The front end shield closes a motor's frame, centres the shaft and fixes it lengthwise. Distances are from the joint with the frame, positive outward.

- Frame: register 128 mm H6, 5 deep; collar radius 68.5; three M5 bolts on radius 71.5, at 30, 150 and 270 degrees from horizontal
- Bearing: 52 mm outside, 15 wide, from -6 to 9. It enters from inside and must be held both ways.
- Shaft seal: 25 x 40 x 7, pressed in from outside
- Pulley shoulder on the shaft: at 23
- Coil head: radius 42 to 56, reaching out to 0
- Turning rotor: begins at -15

The bearing brings 800 N radially, 300 N outward and 200 N inward. The air gap is only 0.3 mm, so centring matters. Expect washdown and dust. Make 50,000 a year.

Centring decides how this part is made. I cast it in grey iron, with draft along the axis, then turn spigot and bearing seat in one chucking so that they share an axis. Three small lugs between the bolt ears give the chuck its grip.

The spigot is 128.015 mm, a light fit in the register. It is 4 mm long in a 5 mm recess, so the joint face always seats first.

The bearing rests on a floor at 9 mm. Behind it a 55 mm groove takes a standard circlip against the inward push. On the groove's 250 mm² wall, 200 N is under 1 MPa.

The plate stands 9 mm clear of the coil head. Outside it has pockets 4 mm deep between 3 mm webs, which leave an even 4.5 mm wall and stiffness across the face. The hub ends at 19.5 mm, short of the pulley, with a 20 degree lead-in for the seal.

The model, in CadQuery:

```python
"""Drive shield."""

from math import radians, sqrt, tan
import cadquery as cq

STOCK = 2.5  # on the machined faces of castings
DRAFT = 2
FRAME_FRONT = 23
COLLAR_R = 68.5
RIB_R = 76.5
EAR_ANGLES = (30, 150, 270)
BOLT_R = 71.5
BOLT_HOLE = 5.5
REGISTER_D = 128
BEARING_D = 52
BEARING_W = 15
FRONT_BEARING = 14
BORE_GROOVE_D = 55
BORE_GROOVE_W = 2.15
BORE_CLIP_EDGE = 4.5
SEAL_D = 40
SEAL_SUNK = 1
SEAL_LEAD = 20
SPIGOT_L, SPIGOT_TIGHT, BOWL_R, BOSS_R = 4, 0.015, 59.5, 31.5  # the spigot is k6
RIM_L, SKIRT_R, HUB_R, EAR_L, EAR_W = 3, 66, 25.5, 11.5, 17
DRIVE_FACE = 17.5
DRIVE_HUB = 19.5
POCKET_R, POCKET_DEPTH, WEB_PITCH, WEB_W = 52, 4, 14.3, 3
LUG_ANGLES = (90, 210, 330)
CHUCK_LUG_W = 8
DRIVE_FLOOR = FRAME_FRONT - FRONT_BEARING
DRIVE_BOSS = DRIVE_FLOOR - BEARING_W - BORE_GROOVE_W - BORE_CLIP_EDGE
SHIELD_WALL = 4.5
EDGE_BREAK, JOINT_R, HUB_FACE_R = 0.5, COLLAR_R - 0.3, HUB_R - 0.3  # joint face and hub face end in a chamfer
COWL_R = 77.3


def slope(degrees):
    return tan(radians(degrees))


def outline(*points):
    """A face through (u, v) points; a third number rounds that corner."""
    corners = [p[:2] for p in points]
    sketch = cq.Sketch().polygon(corners + corners[:1])
    for u, v, r in (p for p in points if len(p) == 3):
        sketch = sketch.vertices(cq.selectors.NearestToPointSelector((u, v, 0))).fillet(r).reset()
    return sketch


def turned(*points):
    """An (r, z) outline revolved about z."""
    return cq.Workplane("XZ").placeSketch(outline(*points)).revolve(360, (0, 0, 0), (0, 1, 0))


def lugs(angles, outer, width, low, high):
    """Drafted lugs that stand out from a shield's skirt."""
    lug = (
        cq.Workplane("XY", origin=(0, 0, low))
        .placeSketch(outline((BOWL_R + 1, -width / 2 - 1.5), (outer, -width / 2, 2), (outer, width / 2, 2), (BOWL_R + 1, width / 2 + 1.5)))
        .extrude(high - low, taper=DRAFT)
    )
    body = cq.Workplane("XY")
    for angle in angles:
        body = body.add(lug.rotate((0, 0, 0), (0, 0, 1), angle))
    return body


def shield_bowl(face, inner, hub, floor, mouth, outside):
    """A shield as cast: spigot, rim, skirt, plate from inner to face, bearing boss and three ears."""
    boss_end, seat, eye = mouth - STOCK, BEARING_D / 2 - STOCK, SEAL_D / 2 - STOCK
    bowl = turned((eye, floor - STOCK), (seat - 0.6, floor - STOCK), (seat, boss_end), (BOSS_R, boss_end), (BOSS_R + 0.8, inner, 3),
                  (BOWL_R - 0.7, inner, 3), (BOWL_R, -SPIGOT_L - STOCK), (REGISTER_D / 2 + STOCK - 0.2, -SPIGOT_L - STOCK),
                  (REGISTER_D / 2 + STOCK, -STOCK), (COLLAR_R + 0.2, -STOCK), (COLLAR_R, RIM_L, 1), (SKIRT_R, RIM_L + 1, 1.5),
                  (SKIRT_R - 1.5, face, 2.5), *outside, (HUB_R, hub + STOCK), (eye - 0.5, hub + STOCK))
    return bowl.union(lugs(EAR_ANGLES, RIB_R + 0.5, EAR_W + 1, -STOCK, EAR_L))


def shield_bore(hub, floor, mouth):
    """The bored outline, from the bearing's end to the seal's."""
    r = BEARING_D / 2
    return [(r + 0.5, mouth), (r, mouth + 0.5), (r, floor), (r - 3, floor), (r - 3, floor + 1), (SEAL_D / 2, floor + 1), (SEAL_D / 2, hub)]


def seal_lead(hub):
    """The lead-in for the shaft seal."""
    return [(SEAL_D / 2, hub - SEAL_SUNK), (SEAL_D / 2 + SEAL_SUNK * slope(SEAL_LEAD), hub)]


def hub_break(hub):
    """The chamfer round the hub, drawn on past the cast skin."""
    return [(HUB_FACE_R, hub), (HUB_FACE_R + 2 * EDGE_BREAK, hub - 2 * EDGE_BREAK)]


SPIGOT_R = (REGISTER_D + SPIGOT_TIGHT) / 2
SPIGOT = [(SPIGOT_R - 0.5, -SPIGOT_L), (SPIGOT_R, 0.5 - SPIGOT_L), (SPIGOT_R, 0)]
RIM_BREAK = [(JOINT_R, 0), (JOINT_R + EDGE_BREAK, EDGE_BREAK)]  # the cut runs on level across the ears


def machined_shield(casting, hub, floor, mouth):
    waste = turned((0, -20), (COWL_R + 9, -20), (COWL_R + 9, EDGE_BREAK), *RIM_BREAK[::-1], *SPIGOT[::-1], (BOSS_R + 3, -SPIGOT_L), (BOSS_R + 2, mouth),
                   *shield_bore(hub, floor, mouth)[:-1], *seal_lead(hub), *hub_break(hub), (HUB_R + 1, hub + 5), (0, hub + 5))
    bolt_holes = (
        cq.Workplane("XY", origin=(0, 0, -20))
        .polarArray(BOLT_R, EAR_ANGLES[0], 360, 3)
        .circle(BOLT_HOLE / 2)
        .extrude(60)
    )
    return casting.cut(waste).cut(bolt_holes)


def drive_shield_casting():
    # upright webs above and below the hub, level ones beside it
    corner = 2 * WEB_PITCH
    webs, diagonals = [], []
    for angle in (0, 90, 180, 270):
        turn = cq.Location((0, 0, 0), (0, 0, 1), angle)
        for i in range(-2, 3):
            start = abs(i) * WEB_PITCH
            webs.append(turn * cq.Location((start + POCKET_R / 2, i * WEB_PITCH, 0)))
        diagonals.append(cq.Location((0, 0, 0), (0, 0, 1), angle + 45) * cq.Location((0.75 * corner * sqrt(2), 0, 0)))
    pockets = (
        cq.Sketch()
        .circle(POCKET_R)
        .circle(HUB_R + 1, mode="s")
        .push(webs)
        .rect(POCKET_R, WEB_W, mode="s")
        .reset()
        .push(diagonals)
        .slot(corner / sqrt(2), WEB_W, mode="s")
        .reset()
        .clean()
    )
    cells = []
    for pocket in pockets:
        if pocket.Area() > 40:
            cell = pocket.fillet2D(1.5, pocket.Vertices()).moved(cq.Location((0, 0, DRIVE_FACE)))
            cells.append(cq.Solid.extrudeLinear(cell, cq.Vector(0, 0, -POCKET_DEPTH), 8))
    return (
        shield_bowl(DRIVE_FACE, DRIVE_FACE - POCKET_DEPTH - SHIELD_WALL, DRIVE_HUB, DRIVE_FLOOR, DRIVE_BOSS, [(HUB_R + 0.3, DRIVE_FACE)])
        .union(lugs(LUG_ANGLES, SKIRT_R + 1.5, CHUCK_LUG_W, RIM_L - 1, DRIVE_FACE - 0.5))
        .cut(cq.Compound.makeCompound(cells))
    )


groove = (
    cq.Workplane("XY", origin=(0, 0, DRIVE_BOSS + BORE_CLIP_EDGE))
    .circle(BORE_GROOVE_D / 2)
    .extrude(BORE_GROOVE_W)
)
shield = machined_shield(drive_shield_casting(), DRIVE_HUB, DRIVE_FLOOR, DRIVE_BOSS).cut(groove)

result = shield
```
